To clear a sewer camera's window, a rubber blade 20 mm long and 2.4 mm wide swings on a motor shaft, and we need 40 arms a year to carry it. The shaft is 3 mm thick with a flat 1 mm from its axis, which starts 3.5 mm in front of the window; the blade fills that gap. Seen from the front, the window's centre lies 18.6 mm from the shaft, 31 degrees left of straight up, and 18 mm of it must be wiped. Two 2 mm stop pins, which stand 6 mm out of the camera's front, lie 6.5 mm from the shaft, 55 degrees either side of straight down, and should end the swing after 70 degrees; the motor stalls against them at 0.08 N m, in dirty water.

A flat arm is enough, so I cut it by laser from 2.5 mm 304 sheet and tumble off the burrs. The shaft hole is drilled, then broached to a D of 3.06 mm. The arm slides on by hand to the end of the flat, which sets the blade's height, and the D carries the torque. Retaining compound takes up the play and keeps the arm from working off the shaft, as the bent rubber pushes it outward.

The blade's half narrows from an 8 mm hub to 3.2 mm, just wider than the rubber, and reaches 29 mm. The window's clear part lies between 9.6 and 27.6 mm from the shaft, so the blade covers it.

A short tail on the other side of the hub swings between the pins. The pins stand 110 degrees apart; a tail 2.4 mm wide touches each one 20 degrees early, which leaves the 70 degrees wanted. The tail is set so that this swing centres on the window. At stall it takes about 13 N, or some 11 MPa at its root.

The part in FreeCAD (millimetres):

```python
"""Wiper arm. The origin lies on the shaft's axis, level with the window's outer face.
z points out of the camera, y along the blade; parked, the blade stands 4 degrees right of straight up, seen from the front."""

import math
import FreeCAD as App
import Part
from FreeCAD import Vector

UP = Vector(0, 0, 1)


def corner_of(before, at, after, size):
    """Start, middle and end of a rounded corner."""
    a, b = (before - at).normalize(), (after - at).normalize()
    half = a.getAngle(b) / 2
    reach = size / math.tan(half)
    middle = at + (a + b).normalize() * (size * (1 / math.sin(half) - 1))
    return at + a * reach, middle, at + b * reach


def outline(points, z):
    """A closed outline with rounded corners, each point given as (x, y, radius)."""
    spots = [Vector(x, y, z) for x, y, _ in points]
    corners = [corner_of(spots[k - 1], spots[k], spots[(k + 1) % len(spots)], p[2]) for k, p in enumerate(points)]
    edges = []
    for this, following in zip(corners, corners[1:] + corners[:1]):
        edges.append(Part.Arc(*this).toShape())
        if (following[0] - this[2]).Length > 1e-6:
            edges.append(Part.LineSegment(this[2], following[0]).toShape())
    return Part.Face(Part.Wire(edges))


def slab(points, start, end):
    """Extrudes an outline along z."""
    return outline(points, start).extrude(UP * (end - start))


def d_bore(d, flat, height):
    """The D of a motor's shaft."""
    return Part.makeCylinder(d / 2, height).cut(Part.makeBox(4, 10, height, Vector(flat, -5, 0)))


WIPER_PARK = 4
WIPER_SWING = 70
WIPER_TAIL = 1.2
CAMERA_PINION_D = (3.06, 1.03)
WIPER_LENGTH, WIPER_T, WIPER_BORE, WIPER_GAP = 29, 2.5, CAMERA_PINION_D, 3.5  # the arm lies so far before the camera's front

arm = slab([(-4, -4, 4), (4, -4, 4), (4, 5, 4), (1.6, 10, 4), (1.6, WIPER_LENGTH, 1.6), (-1.6, WIPER_LENGTH, 1.6), (-1.6, 10, 4), (-4, 5, 4)], WIPER_GAP, WIPER_GAP + WIPER_T)
tail = Part.makeBox(8, 2 * WIPER_TAIL, WIPER_T, Vector(0, -WIPER_TAIL, WIPER_GAP))
tail.rotate(Vector(0, 0, 0), UP, WIPER_PARK - 90 - WIPER_SWING / 2)
arm = arm.fuse(tail).removeSplitter()
arm = arm.cut(d_bore(*WIPER_BORE, WIPER_GAP + WIPER_T))  # it slides by hand to the end of the shaft's flat

result = arm.removeSplitter()
Part.show(result)
```
